- Moves the rocking brake of a shutter's gear train into and out of its star wheel, as the speed selector asks.
- Datum: centre of the fixed post on which it turns, with a 2.35 mm journal, 0.85 mm long.
- Brake's pivot pin: 1.025 mm tenon, 4.7 mm from the datum.
- Selector's follower pin: 1.025 mm tenon, 4.29 mm from the datum, 134° anticlockwise from the first pin. A track shifts it by 0.7 mm, which gives 10° of turn.
- Height: 0.9 mm is free between the brake below and a bridge above.
- The brake's depth in the star wheel sets the slow times. It must be adjustable by hand on each finished shutter, by about 0.1 mm.
- Load: the brake's light beat only.
- Annual need: 1,000.

Adjustment decides the material. A set screw or eccentric would not fit easily in 0.9 mm of height, so the carrier is made to be bent. I cut it by laser from 0.8 mm sheet of 304 stainless, which is soft enough to take a new shape and keep it.

The arm to the follower pin has a neck only 1.4 mm wide, with about 1.1 mm of it free between the post's boss and the pin's eye. The track holds the follower pin, 1.64 mm beyond the neck's middle, so a bend of 3° turns the carrier by 3 × 1.64 / 4.29 = 1.1°. That moves the brake's pivot by 4.7 × 0.02 = 0.09 mm, so a bend of 3 to 4° covers the range.

The other arm tapers from 2.1 to 1.3 mm radius and stays stiff, because it carries the brake. Both pins press into 1 mm holes. The 2.4 mm hole for the post leaves 0.05 mm of play. A laser can miss such sizes by a few hundredths of a millimetre, as much as the pins' press fit of 0.025 mm, so all three holes are cut small and reamed.

CAD program (CadQuery, mm):

```python
"""Carrier of the pallet, the rocking brake. The origin is the shutter's axis; the post's centre, the brief's datum, is at CARRIER_PIVOT."""

import cadquery as cq
from math import acos, atan2, cos, degrees, dist, radians, sin

AXIS = (0, 0)


def at(r, angle, centre=AXIS):
    return centre[0] + r * cos(radians(angle)), centre[1] + r * sin(radians(angle))


def heading(a, b):
    return degrees(atan2(b[1] - a[1], b[0] - a[0]))


def next_to(point, gap, r, way=-1):
    """The point on radius r that lies gap away, clockwise about the axis unless way is 1."""
    own = dist(AXIS, point)
    return at(r, heading(AXIS, point) + way * degrees(acos((own**2 + r**2 - gap**2) / (2 * own * r))))


SHEET = 0.8
PIN = 1
POST_HOLE = 2.4
BOSS = 2.1
MODULE = 0.3
SECTOR_TEETH = 57
WHEEL_TEETH = 25
PINION_TEETH = 7
SECTOR_A = 92
PALLET_GAP = 4.6
SECTOR_PIVOT = at(25, SECTOR_A)
ARBORS = [next_to(SECTOR_PIVOT, MODULE * (SECTOR_TEETH + PINION_TEETH) / 2, 23)]
for radius in 21.15, 24.9:
    ARBORS.append(next_to(ARBORS[-1], MODULE * (WHEEL_TEETH + PINION_TEETH) / 2, radius))
PALLET_PIVOT = next_to(ARBORS[2], PALLET_GAP, 21.8)
CARRIER_PIVOT = at(25.3, 34.4)
CARRIER_PIN = at(26.1, 25)


def link(a, ra, b, rb):
    """Two discs joined by their tangents."""
    way, lean = heading(a, b), degrees(acos((ra - rb) / dist(a, b)))
    return (
        cq.Workplane("XY")
        .moveTo(*at(ra, way + lean, a))
        .threePointArc(at(ra, way + 180, a), at(ra, way - lean, a))
        .lineTo(*at(rb, way - lean, b))
        .threePointArc(at(rb, way, b), at(rb, way + lean, b))
        .close()
        .extrude(SHEET)
    )


carrier = (
    link(CARRIER_PIVOT, BOSS, PALLET_PIVOT, 1.3)
    .union(link(CARRIER_PIVOT, 0.7, CARRIER_PIN, 0.7))  # this neck is bent to set the pallet's depth
    .union(cq.Workplane("XY").pushPoints([CARRIER_PIN]).circle(1.1).extrude(SHEET))
    .cut(cq.Workplane("XY").pushPoints([CARRIER_PIVOT]).circle(POST_HOLE / 2).extrude(SHEET))
    .cut(cq.Workplane("XY").pushPoints([PALLET_PIVOT, CARRIER_PIN]).circle(PIN / 2).extrude(SHEET))
)

result = carrier
```
